Upper housing of a picking robot's hand, 20 a year. It lifts straight up for washing, taking its contents along. Datum: wrist axis, x toward the tip, z up.

It sits on the lower housing at z = -24, between a wall at x = 64 and x = 140, within y ±40 and z 30. Below: pegs, 4 x 4 mm, at (72, ±30.5); M3 screws from underneath at (104, ±25.3). Button heads stand up from the joint: M3, 1.7 mm high, at (122, ±28), (117.5, 17.5) and (128, 17.5), and an M4 on its washer, 3 mm high, at (126, 0). Four M5 button heads stand 2.8 mm out of the wall, at y and z ±11.1.

Contents:
- Servo, 40 x 20 x 38 mm, centred on x = 95, output face down at z = -18.4; ears 54 mm long, tops at z = -5.9, screws on 48 x 10 mm; 3.4 N m stalled. Its crank sweeps 17 mm about x = 85; with the cutter shut it stands under the socket's shelf, so the hood lifts off only with the cutter open.
- Two cameras, 14 x 22 mm, looking forward at y ±18.5, z = 11.
- Socket, 14 x 10 x 7 mm, standing on z = 3 at (86, -18.5). A shelf below it reaches x = 99.
- USB hub, 14 x 5 x 14 mm, centred at (118, -20.5, -9).

The contents are all different boxes at different heights, and only 20 hoods are made a year. I print it in PA12 powder, where each pocket can follow its part without a mould. All pockets except the camera bores open downward, so parts go in from below and the powder empties out.

The block is 72 mm wide at the joint and narrows by 13° a side as it rises to z = 26. That leaves about 2 mm beside the cameras and at least 3.5 mm over the servo. The front leans back by 18°, and the cameras' square ends are level with it only at their middle: they stand about 2 mm proud at the top and sit 2 mm back at the bottom.

The servo's ears bear on ledges at z = -5.9, with four pilot holes for tapping screws. The pocket fits the servo's case with 0.4 mm of play, so at a stall its walls back up the screws.

The peg holes have 0.4 mm of play and locate the hood. The two main screws are undone every day, so their holes take brass inserts.

CAD program (CadQuery, mm):

```python
"""End hood. With the cutter open it lifts straight off, with the servo, the cameras and their hub, and bares the cutter for washing. Its socket leaves the plug on the lower housing's shelf as it goes."""

import math
import cadquery as cq

FLANGE_X = 56
CREASE = -24
TIP_X = 136
BACK_T = 8
BACK_FACE = FLANGE_X + BACK_T
HOOD_SIDE = [(BACK_FACE + 0.3, CREASE), (TIP_X, CREASE), (TIP_X, -14), (123, 26), (BACK_FACE + 0.3, 23)]
END_HALF = 36
END_SLOPE = 13
INSERT = (4, 4)
PRINT_PLAY = 0.4
HOOD_SCREWS = [(104, -25.3), (104, 25.3)]
HOOD_PEGS = [(72, -30.5), (72, 30.5)]
PEG = (4, 4)
CAMERAS, CAMERA_FRONT, CAMERA_D, CAMERA_L = [(-18.5, 11), (18.5, 11)], 128, 14, 22  # y, z of the stereo pair
TOOL_PORT_AT = (86, -18.5, 3)
TOOL_PORT_SIZE = (14, 10, 7)
PORT_EAR = (6, 2)
USB_HUB_AT, USB_HUB, LEAD_WAY_Y = (118, -20.5, -9), (14, 5, 14), 23
SERVO, SERVO_NOSE, SERVO_EARS, SERVO_EAR_Z, SERVO_HOLES = (40, 20, 38), 10, (54, 2.5), 10, (48, 10)  # standard servo case
CUTTER_X = 126
BLADE_T = 2.8
CRANK_AT = 41
SERVO_Z = 8.4
BRIDGE_SCREWS = [(-4, -28), (-4, 28)]
THREADS = {3: (0.5, 5.5, 5.7, 1.65, 2.5, 3.4), 4: (0.7, 7, 7.6, 2.2, 3, 4.5), 5: (0.8, 8.5, 9.5, 2.75, 4, 5.5),
           6: (1, 10, 10.5, 3.3, 5, 6.6), 8: (1.25, 13, 14, 4.4, 6, 9)}
CLEAR = {d: row[5] for d, row in THREADS.items()}


def moved(points, by):
    return [(x + by[0], y + by[1]) for x, y in points]


def corners(length, width):
    return [(x * length / 2, y * width / 2) for x in (-1, 1) for y in (-1, 1)]


def holes(points, d, top, depth=None):
    """Holes down from the face at top; right through without a depth."""
    return cq.Workplane("XY", origin=(0, 0, top)).pushPoints(points).circle(d / 2).extrude(-(depth or 400))


CUTTER_Z = CREASE - BLADE_T
SERVO_X = CUTTER_X - CRANK_AT
SERVO_MIDDLE, SERVO_FACE = SERVO_X - SERVO_NOSE + SERVO[0] / 2, CUTTER_Z + SERVO_Z
EAR_TOP = SERVO_FACE + SERVO_EAR_Z + SERVO_EARS[1]
SERVO_SCREWS, TAPPING_HOLE = moved(corners(*SERVO_HOLES), (SERVO_MIDDLE, 0)), (2.2, 9)
PORT_REAR, PORT_FRONT = (TOOL_PORT_AT[0] + side * TOOL_PORT_SIZE[0] / 2 for side in (-1, 1))
SHELF_Y, SHELF_TOP = [TOOL_PORT_AT[1] + side * TOOL_PORT_SIZE[1] / 2 for side in (-1, 1)], TOOL_PORT_AT[2] - TOOL_PORT_SIZE[2]
SHELF_END = PORT_FRONT + PORT_EAR[0]


def end_block(side, rise):
    """A part of the end piece: its side view, narrowing away from the crease."""
    narrow = END_HALF - abs(rise) * math.tan(math.radians(END_SLOPE))
    end_view = (
        cq.Workplane("YZ")
        .polyline([(-END_HALF, CREASE), (-narrow, CREASE + rise), (narrow, CREASE + rise), (END_HALF, CREASE)])
        .close()
        .extrude(TIP_X)
    )
    return cq.Workplane("XZ").polyline(side).close().extrude(END_HALF, both=True).intersect(end_view)


def room(x0, x1, y0, y1, z0, z1):
    return cq.Workplane("XY").box(x1 - x0, y1 - y0, z1 - z0, centered=False).translate((x0, y0, z0))


def lengthwise(places, d, x0, x1):
    """Holes along x, at the places (y, z)."""
    return cq.Workplane("YZ", origin=(x0, 0, 0)).pushPoints(places).circle(d / 2).extrude(x1 - x0)


play, camera_rear, hub_rear = PRINT_PLAY, CAMERA_FRONT - CAMERA_L, USB_HUB_AT[0] - USB_HUB[0] / 2
hood = (
    end_block(HOOD_SIDE, 60)
    .cut(room(BACK_FACE, TIP_X - 4, -21, 21, CREASE, SERVO_FACE + 6))
    .cut(room(SERVO_MIDDLE - SERVO[0] / 2 - play, SERVO_MIDDLE + SERVO[0] / 2 + play, -SERVO[1] / 2 - play, SERVO[1] / 2 + play, CREASE, SERVO_FACE + SERVO[2] + play))
    .cut(room(BACK_FACE, TIP_X - 7, -SERVO[1] / 2 - play, SERVO[1] / 2 + play, CREASE, EAR_TOP))
    .cut(room(BACK_FACE, BACK_FACE + 3.5, -17, 17, CREASE, 17))  # the heads of the screws in the wall
    .cut(room(BACK_FACE, SHELF_END + play, SHELF_Y[0] - play, -SERVO[1] / 2, CREASE, TOOL_PORT_AT[2]))  # the lower housing's shelf, with the plug and its lead
    .cut(room(PORT_REAR - 0.1, camera_rear - 2, SHELF_Y[0] - 0.1, SHELF_Y[1] + 0.1, SHELF_TOP, TOOL_PORT_AT[2] + TOOL_PORT_SIZE[2]))  # the socket's seat
    .cut(room(SHELF_END, hub_rear, -21, -SERVO[1] / 2, CREASE, TOOL_PORT_AT[2] - 1))  # its leads
)
for side in (-1, 1):  # the hub, and the cameras' leads
    hood = hood.cut(room(hub_rear - play, TIP_X - 8, *sorted((side * (SERVO[1] / 2 + play), side * LEAD_WAY_Y)), CREASE, CAMERAS[0][1] - CAMERA_D / 2 + 1))
hood = (
    hood.cut(lengthwise(CAMERAS, CAMERA_D + 0.2, camera_rear, TIP_X))
    .cut(holes(SERVO_SCREWS, TAPPING_HOLE[0], EAR_TOP + TAPPING_HOLE[1], TAPPING_HOLE[1]))
    .cut(holes(HOOD_PEGS, PEG[0] + play, CREASE + PEG[1] + 1))
    .cut(holes(HOOD_SCREWS, INSERT[0], CREASE + INSERT[1]))
    .cut(holes(HOOD_SCREWS, CLEAR[3], CREASE + INSERT[1] + 3))
    .cut(holes(moved(BRIDGE_SCREWS, (CUTTER_X, 0)), 6.6, CREASE + 2.2))
)

result = hood
```
